The mainspring of a clockwork toy needs a housing that keeps its coils off the gear train and anchors its outer end.

The housing stands on a frame plate 0.5 mm thick, which can be slotted for it. Measure height from that plate and radius from the winding arbor. The spring is a strip 8 mm wide, 0.2 mm thick and 710 mm long, lying on the plate. Run down, it presses outward all round. Its outer end is a small hook of about 1 mm radius that needs an edge to pull on. The arbor's 6 mm core turns through the middle and goes on upward.

The nearest shaft's surface is at radius 10.6 mm. A swinging rocker passes overhead, never lower than 10.1 mm.

Winding torque reaches 80 N mm. It is oiled inside and never opened again. Yearly need: 50,000.

I draw a cup of 20 mm outside and 9.4 mm high from 0.4 mm DC01, zinc plated, and stand it rim down, so the frame plate is its lid. It clears the shaft by 0.6 mm and the rocker by 0.7. Inside it is 19.2 mm wide. The strip covers 142 mm² of the 261 mm² between core and wall, about half, which leaves the spring room to wind from the wall on to the core.

The hook passes through a notch 1.6 mm wide that is open at the rim and 8.2 mm high, just over the strip's width. The pull on its edge is 80/9.6 = 8.3 N. A notch weakens the wall there, so of the three tabs that hold the cup one stands 15 degrees from the notch, beside the loaded edge. The tabs are 2.5 mm wide, go through the plate and fold inward. A 6.6 mm hole clears the turning core by 0.3 mm.

CAD program (build123d, mm):

```python
"""Spring cup."""

from functools import cache
from math import cos, pi, radians, sin
from build123d import *

TIN = 0.22  # a stock gauge
TAB_W, TAB_L, TAB_R = 2, 2.5, 0.6
PLATE_T = 0.5
TANG_W = 2.5
CUP_D, CUP_H, CUP_T, CUP_EDGE, CUP_HOLE, CUP_NOTCH = 20, 9.4, 0.4, 1.2, 6.6, 1.6
CUP_TAB_ANGLES = (-15, 105, 225)  # from the notch; the first tab ties down the edge that the spring pulls on


def polar(radius, angle):
    return Vector(radius * cos(radians(angle)), radius * sin(radians(angle)))


def bent(points, radius, t=TIN):
    """The section of a strip that is bent along its middle line; radius is the inner one."""
    radii = [r + t / 2 for r in radius] if isinstance(radius, list) else radius + t / 2
    with BuildSketch() as strip:
        with BuildLine():
            FilletPolyline(points, radius=radii)
        trace(line_width=t)
    return strip.sketch


def site(at, out, fold):
    """Where a tab leaves an edge: x runs out along the tab, z the way it is folded."""
    return Plane(at, x_dir=out, z_dir=fold).location


@cache
def tab(folded, grip=TIN, t=TIN, width=TAB_W, length=TAB_L):
    """A tab that passes through grip of metal and is folded flat behind it."""
    root = -t
    corner = grip + t / 2
    tail = length - corner + t * (2 - pi / 2)
    with BuildPart() as lug:
        with BuildSketch(Plane.XZ):
            if folded:
                add(bent([(root, 0), (corner, 0), (corner, tail)], t / 2, t))
            else:
                with Locations((root, 0)):
                    Rectangle(length - root, t, align=(Align.MIN, Align.CENTER))
        extrude(amount=width / 2, both=True)
        along, through = (Axis.Z, Axis.X) if folded else (Axis.X, Axis.Z)
        fillet(lug.edges().filter_by(through).group_by(along)[-1], TAB_R)
    return lug.part


DOWN = (0, 0, -1)


@cache
def cup_form(diameter, height, edge, wall=0):
    """A round cup with its rim on z = 0, less a wall; it runs on below the rim."""
    with BuildPart() as form:
        with BuildSketch(Plane.XY.offset(height - wall)):
            Circle(diameter / 2 - wall)
        extrude(amount=-2 * height - TAB_L)
        fillet(form.edges().sort_by(Axis.Z)[-1], edge - wall)
    return form.part


CUP_TABS = [site(polar(CUP_D / 2 - 0.6 * CUP_T, angle), DOWN, polar(-1, angle)) for angle in CUP_TAB_ANGLES]
folded = True

with BuildPart() as cup:
    add(cup_form(CUP_D, CUP_H, CUP_EDGE))
    add(cup_form(CUP_D, CUP_H, CUP_EDGE, CUP_T), mode=Mode.SUBTRACT)
    split(bisect_by=Plane.XY)
    Cylinder(CUP_HOLE / 2, 3 * CUP_H, mode=Mode.SUBTRACT)
    Box(CUP_D, CUP_NOTCH, CUP_H - CUP_EDGE, align=(Align.MIN, Align.CENTER, Align.MIN), mode=Mode.SUBTRACT)
    with Locations(CUP_TABS):
        add(tab(folded, PLATE_T, CUP_T, TANG_W))

result = cup.part
```
